The upper end plate of a vacuum capacitor is a live terminal, closes the vessel and carries the tuning drive. Depths run down from its outer face.

- **Straps:** four M5 screws on a 55 mm circle enter 6 to 7.5 mm, depending on the strap's thickness. They connect 120 A rms at 13.56 MHz.
- **Drive:** a 44.5 mm disc lies on the face. Its three M3 screws, on a 38 mm circle, enter 3.5 mm; one shares a radius with an M5. A stalled motor lifts the disc with about 410 N.
- **Collar:** copper, 60 mm outside, 58.4 mm inside, ending 11 mm deep.
- **Guide tube:** copper, with a 27.98 mm spigot above a shoulder 7 mm deep. Its position sets electrode gaps of 0.8 mm.
- **Bellows:** 46 mm across, in vacuum, from 7 mm downward.
- The vessel is brazed near 800 °C, in a jig that grips this plate's rim.
- Diameter at most 75 mm; surface up to 125 °C.
- Yearly need: 2,000.

One piece of oxygen-free copper serves as terminal, vacuum wall and seat for the drive. It is turned from bar, drilled and tapped, and silver plated after brazing, since the RF current runs in the surface.

The rim is 65 mm across. At the collar's 60 mm, the M5 countersinks would break out, as they reach 55 + 6 = 61 mm. Brazing softens the copper, so the M5 threads reach 8.2 mm deep and hold the screws right to their tips.

No tapped hole may reach the vacuum. The M5 holes pass outside the 47.5 mm pocket with 1.25 mm of wall left. The M3 holes end 5.6 mm deep in a 7 mm roof, which leaves 1.4 mm. The pocket clears the bellows by 0.75 mm all round.

A 58.35 mm spigot, 3 mm long, leaves 0.05 mm in the collar for filler. The 28 mm opening has only 0.02 mm of play on the guide tube and runs true to the rim within 0.02 mm, because an offset there shifts the electrodes.

CAD program (CadQuery, mm):

```python
"""Drive end plate. Its outer face is at z = 11, and the collar ends at z = 0."""

from math import radians, tan
import cadquery as cq

BRAZE = 0.05  # play of a brazed seat, off the spigot
EDGE = 0.3
POINT = 140  # drill point
PITCH = {3: 0.5, 5: 0.8}
BODY_D = 65
RIM_R = 1
COLLAR_D = 60
COLLAR_T = 0.8
COLLAR_BORE = COLLAR_D - 2 * COLLAR_T
SPIGOT_D, SPIGOT_L = COLLAR_BORE - BRAZE, 3
FLANGE_T, FLANGE_BEVEL = 11, 2
POCKET_D, POCKET_BEVEL, ROOF_T, OPENING_D = 47.5, 3.5, 7, 28  # room for the bellows and the seat of the guide tube
TERMINAL = 5
FLANGE_PCD = 55
TERMINAL_ANGLE = 45
TERMINAL_SINK = 6
FLANGE_TAP = 8.2
DISC_SCREW = 3
DISC_TAP = 4.3
DISC_PCD = 38
DISC_ANGLE = -45
DISC_HOLE = 3.4


def drill_depth(size, tap):
    """Full-diameter depth of the hole under a tap."""
    return tap + 1.5 * PITCH[size] + 0.1


def cone(d):
    return d / 2 / tan(radians(POINT / 2))


def blind_thread(size, tap, sink):
    """The room of a countersunk, tapped blind hole under z = 0."""
    core, depth = size - PITCH[size], drill_depth(size, tap)
    return (
        cq.Workplane("XZ")
        .polyline([(0, 0), (0, -depth - cone(core)), (core / 2, -depth), (core / 2, -tap), (size / 2, -tap),
                   (size / 2, (size - sink) / 2), (sink / 2, 0)])
        .close()
        .revolve(360, (0, 0), (0, 1))
        .val()
    )


terminal = blind_thread(TERMINAL, FLANGE_TAP, TERMINAL_SINK)
fixing = blind_thread(DISC_SCREW, DISC_TAP, DISC_HOLE)

plate = (
    cq.Workplane("XY")
    .circle(BODY_D / 2)
    .extrude(FLANGE_T)
    .faces("<Z").edges().chamfer(FLANGE_BEVEL)
    .faces(">Z").edges().fillet(RIM_R)
    .faces("<Z").workplane().circle(SPIGOT_D / 2).extrude(SPIGOT_L)
    .faces("<Z").workplane().hole(POCKET_D, SPIGOT_L + FLANGE_T - ROOF_T)
    .faces("<Z").workplane().hole(OPENING_D)
    .faces("<Z").edges(cq.selectors.RadiusNthSelector(0)).chamfer(POCKET_BEVEL)
    .faces("<Z").edges(cq.selectors.RadiusNthSelector(-1)).chamfer(EDGE)
    .faces(">Z").edges(cq.selectors.RadiusNthSelector(0)).chamfer(EDGE)
)

top = cq.Workplane("XY", origin=(0, 0, FLANGE_T))
terminals = top.polarArray(FLANGE_PCD / 2, TERMINAL_ANGLE, 360, 4).eachpoint(lambda loc: terminal.moved(loc), True)
fixings = top.polarArray(DISC_PCD / 2, DISC_ANGLE, 360, 3).eachpoint(lambda loc: fixing.moved(loc), True)

result = plate.cut(terminals).cut(fixings)
```
